We need the lower outer surface of the left tail panel of a 4 m observation drone, 200 a year, for -40 to +50 °C and rain. Measured outward from the fuselage axis and aft from the panel's leading edge, the tail boom ends at 41 mm, ribs stand at 45, 86, 289.5 and 493 mm, and the chord is 256 mm throughout. The section is symmetric and 23 mm thick, and an upper skin meets this one at mid-thickness. Between the ribs from 86 mm outward, spanwise foam webs stand 72, 160 and 196 mm aft, bonded to both skins. Outboard of the rib at 86 mm a control surface turns about a line 208 mm aft, with a nose of 3.7 mm radius. A servo cover of 71 × 72 mm, centred 203 mm out and 116 mm aft, must lie flush at its rim, on a frame bonded inside this skin, and come off. The air loads the whole panel with about 60 N.

A thin, open shell with one constant section suits vacuum forming, and at 200 a year a simple tool is enough. ASA stands sun and rain. The finished wall is 0.75 mm; the ribs and foam webs behind it hold the shape, so more would only add mass at the tail. The ribs alone, up to 203.5 mm apart, would not.

The skin starts 42.3 mm from the axis, 1.3 mm clear of the boom, and ends at the outer face of the last rib. Its edge stops just short of mid-thickness, which leaves room for the bond with the upper skin.

Two areas are routed out. The rear one ends 4.5 mm ahead of the hinge line, so the control surface's nose turns with nearly 2 mm of air. Inboard of the rib at 86 mm the full chord stays. The second opening is 72 × 73 mm, which leaves 0.5 mm round the servo cover.

The part in CadQuery (millimetres):

```python
"""Left lower tail skin.

x runs outward from the fuselage axis, y aft with the panel's leading edge at y = 972, and z up from mid-thickness.
"""

import math
import cadquery as cq

GLUE = 0.15  # bond line under a skin
BOND = GLUE / 2
SKIRT = 4  # the room inside a half skin runs on past its parting plane
TRIM_R = 2  # corners of routed openings
EDGE_HALF = 1.1
COVER_EDGE = 4.5
COVER_GAP = 0.5
COVER_R = 3
TAIL_EDGES, TAIL_WALL = (972, 1228), 0.75
TAIL_FOIL = (0.026, (0.06, 0.041), 0.17, 0.3, 0.054)
TAIL_ROOT = 42.3
TAIL_RIBS = (45, 86, 289.5, 493)
TAIL_RIB_T = 1.5
TAIL_SKIN_TIP = TAIL_RIBS[-1] + TAIL_RIB_T / 2
RUDDER_DEPTH = 48
RUDDER_HORN = 185
RUDDER_SERVO_Y = -80
TAIL_COVER_AT = (18, -12)
TAIL_COVER_PITCH = (62, 63)
HINGE_LIP = 4.5


def foil_poles(foil, edges, side, inset=0):
    """Poles (y, z) of an aerofoil side's curved front, then the end of its flat at the trailing edge."""
    nose, (shoulder_y, shoulder_z), lead, flat, slope = foil
    front, chord = edges[0], edges[1] - edges[0]
    poles = [(front + inset, BOND), (front + inset, nose * chord - 0.55 * inset),
             (front + shoulder_y * chord + 0.3 * inset, shoulder_z * chord + EDGE_HALF - 1.15 * inset),
             *((y, EDGE_HALF - inset + slope * (edges[1] - y)) for y in (front + lead * chord, front + flat * chord, edges[1] - inset))]
    return [(y, side * z) for y, z in poles]


def tail_half(side, inset=0):
    *curve, end = foil_poles(TAIL_FOIL, TAIL_EDGES, side, inset)
    if inset:
        past = 6
        lines = [end, (end[0] + 0.3, -side * SKIRT), (curve[0][0] - 0.3, -side * SKIRT)]
    else:
        past = 0
        slope = TAIL_FOIL[4]
        back = 0.7 / math.hypot(1, slope)
        lines = [(end[0] - back, end[1] + side * slope * back), (end[0], side * 0.4), (end[0], side * BOND)]
    return (
        cq.Workplane("YZ", origin=(TAIL_ROOT - past, 0, 0))
        .bezier(curve)
        .polyline(lines, includeCurrent=True)
        .close()
        .extrude(TAIL_SKIN_TIP - TAIL_ROOT + 2 * past)
    )


side = -1

# What is routed out of a left tail skin, in plan.
root = TAIL_RIBS[1] + TAIL_RIB_T / 2
rudder_trim = (
    cq.Workplane("XY", origin=(root, TAIL_EDGES[1] - RUDDER_DEPTH - HINGE_LIP, 0))
    .box(TAIL_SKIN_TIP - root + 8, RUDDER_DEPTH + HINGE_LIP + 8, 60, centered=(False, False, True))
    .edges("|Z")
    .fillet(TRIM_R)
)

half_angle = math.atan(TAIL_FOIL[4])
rudder_nose = RUDDER_DEPTH * math.sin(half_angle) + EDGE_HALF
cover_y = (TAIL_EDGES[1] - RUDDER_DEPTH
           + RUDDER_SERVO_Y * math.cos(half_angle) + rudder_nose * math.sin(half_angle))
cover_trim = (
    cq.Workplane("XY", origin=(RUDDER_HORN + TAIL_COVER_AT[0], cover_y + TAIL_COVER_AT[1], 0))
    .box(TAIL_COVER_PITCH[0] + 2 * (COVER_EDGE + COVER_GAP), TAIL_COVER_PITCH[1] + 2 * (COVER_EDGE + COVER_GAP), 60)
    .edges("|Z")
    .fillet(COVER_R + COVER_GAP)
)

result = (
    tail_half(side)
    .cut(tail_half(side, TAIL_WALL))
    .cut(rudder_trim)
    .cut(cover_trim)
)
```
